A worm gearmotor presses a spring-loaded tow pin down by 50 mm, through a roller that runs on a ledge. This part links motor shaft and roller. Axial distances in mm are from the shaft's end toward the motor.

- Shaft: 10 diameter with a flat; the motor's bracket begins at 28.
- The ledge's edge is 1 beyond the shaft's end. The roller works over the ledge, on that side.
- Roller: cam follower, 19 across, with an M8 stud 20 long, the outer 10 threaded, and a nut 6.8 high.
- It turns endlessly; switches stand 41 from the axis.
- Springs push back with up to 192 N. If the pin is blocked at half stroke, 9 Nm gives 360 N at the roller; toward either end the lever shortens and the force rises, to 600 N at 5 from the end and further beyond.
- It must come off the shaft for repair. 200 a year.

Half the pin's stroke fixes the throw at 25 mm. The rest is a flat lever, laser-cut from S235 with both bores reamed: 10 mm for the shaft and 8 mm for the follower's stud.

The stud sets the thickness. Its plain part is 10 mm long, so the plate must be thicker than that or the nut runs out of thread. The nut also needs its full 6.8 mm of a 20 mm stud. Twelve millimetres meets both and leaves room for an M5 set screw in the edge, which bears on the shaft's flat and lets the crank slide off.

The shaft end has a radius of 15 mm, giving the set screw 10 mm of thread. The roller end has a radius of 10 mm, with 6 mm of steel round the stud. The sweep is 35 mm, 6 mm short of the switches. Tumbling and zinc finish it.

CAD program (CadQuery, mm):

```python
"""Pin crank."""

import math
import cadquery as cq

ROLLER_SEAT = 12
PIN_STROKE = 50
PIN_CRANK_T = ROLLER_SEAT
PIN_SHAFT_D = 10


def polar(r, angle):
    return r * math.cos(math.radians(angle)), r * math.sin(math.radians(angle))


def lever(root_r, tip, tip_r, t):
    """Two circles, at the origin and at tip, and the tangents between them."""
    heading = math.degrees(math.atan2(tip[1], tip[0]))
    spread = math.degrees(math.acos((root_r - tip_r) / math.hypot(*tip)))

    def on_root(angle):
        return polar(root_r, heading + angle)

    def on_tip(angle):
        x, y = polar(tip_r, heading + angle)
        return tip[0] + x, tip[1] + y

    return (
        cq.Workplane("XY")
        .moveTo(*on_root(-spread))
        .lineTo(*on_tip(-spread))
        .threePointArc(on_tip(0), on_tip(spread))
        .lineTo(*on_root(spread))
        .threePointArc(on_root(180), on_root(-spread))
        .close()
        .extrude(t)
    )


part = (
    lever(15, (0, PIN_STROKE / 2), 10, PIN_CRANK_T)
    .faces(">Z")
    .workplane(origin=(0, 0, 0))
    .hole(PIN_SHAFT_D)
    .faces(">Z")
    .workplane(origin=(0, PIN_STROKE / 2, 0))
    .hole(8)
)

cross_hole = (
    cq.Workplane("XZ", origin=(0, -15, PIN_CRANK_T / 2))
    .circle(5 / 2)
    .extrude(-13)
)

result = part.cut(cross_hole)
```
